Four telescopic arms join the hulls of a sewer raft to its frame. You design the inner member; 160 are needed a year. Distances run outward from its vertical pivot.

- Pivot: a bronze sleeve 7.95 mm in diameter, in a channel 16 mm high inside. A 0.3 mm thrust washer lies above and below the arm. The channel's back is 11 mm behind the pivot, and the arm swings 63°.
- The outer member is a tube, 16 mm square inside. Its M6 vertical bolt sits 120 mm inboard of the hull pivot.
- The hull pivot must be settable from 259 mm down to 180 or less, in steps of 12 mm at most. At the shortest setting, a sleeve in the tube blocks everything beyond 173 mm.
- Snag load: 800 N horizontally across the arm at the hull pivot. A brace on the bolt supports the arm sideways and adds 1.7 kN along it, 12 mm above the arm's middle.
- In the same snag the hull, which lies lower, adds 256 N up or down at its pivot.
- Sewage, daily hosing.

The tube takes a 16 mm square and the channel leaves 15.4 between washers, so 15 mm square bar fits both with no machining of its sides. I use duplex stainless 1.4462, bare, since a coating would wear off where the arm slides.

Eight 6.2 mm holes run inward from 139 mm in steps of 11.5. They bring the hull pivot from 259 to 178.5. The bar ends at 153, so 14 mm lie beyond the outermost hole and the tube's sleeve stays clear.

The snag bends the arm by at most 800 N x 120 mm = 96 N m. At a hole the section is 523 mm³: 184 MPa, plus 13 from the brace. The upright 256 N adds 256 x 120 / 330 = 93, and the brace, 12 mm above the bar's middle, 1700 x 12 / 330 = 62. That makes 352 MPa. A bar of 316 yields at 205, 147 less, so a full snag could leave it bent, and tube and channel leave no room for a thicker one. 1.4462 yields at 450 or more, which leaves 98 to spare: the bar stays straight.

The tail is 6 mm long. Its corners swing at 9.6 mm radius and miss the channel's back by 1.4. The bar is sawn and drilled; only the 8 mm pivot hole is reamed.

The model, in CadQuery:

```python
"""Inner arm."""

import cadquery as cq

INNER, INNER_R, INNER_TAIL, INNER_L = 15, 0.5, 6, 159  # solid bar of duplex stainless 1.4462, as 316 would bend in a snag; its tail's corners swing 1.4 clear of the channel's back
BOLT_AT = 139
BOLT_STEP = 11.5
PIN_HOLE = 6.2
PIVOT_D = 8

arm = (
    cq.Workplane("YZ", origin=(-INNER_TAIL, 0, 0))
    .rect(INNER, INNER)
    .extrude(INNER_L)
    .edges("|X")
    .fillet(INNER_R)
)

top = cq.Workplane("XY", origin=(0, 0, INNER / 2))
pivot = top.circle(PIVOT_D / 2).extrude(-INNER)
settings = (
    top.pushPoints([(BOLT_AT - k * BOLT_STEP, 0) for k in range(8)])
    .circle(PIN_HOLE / 2)
    .extrude(-INNER)
)

result = arm.cut(pivot).cut(settings)
```
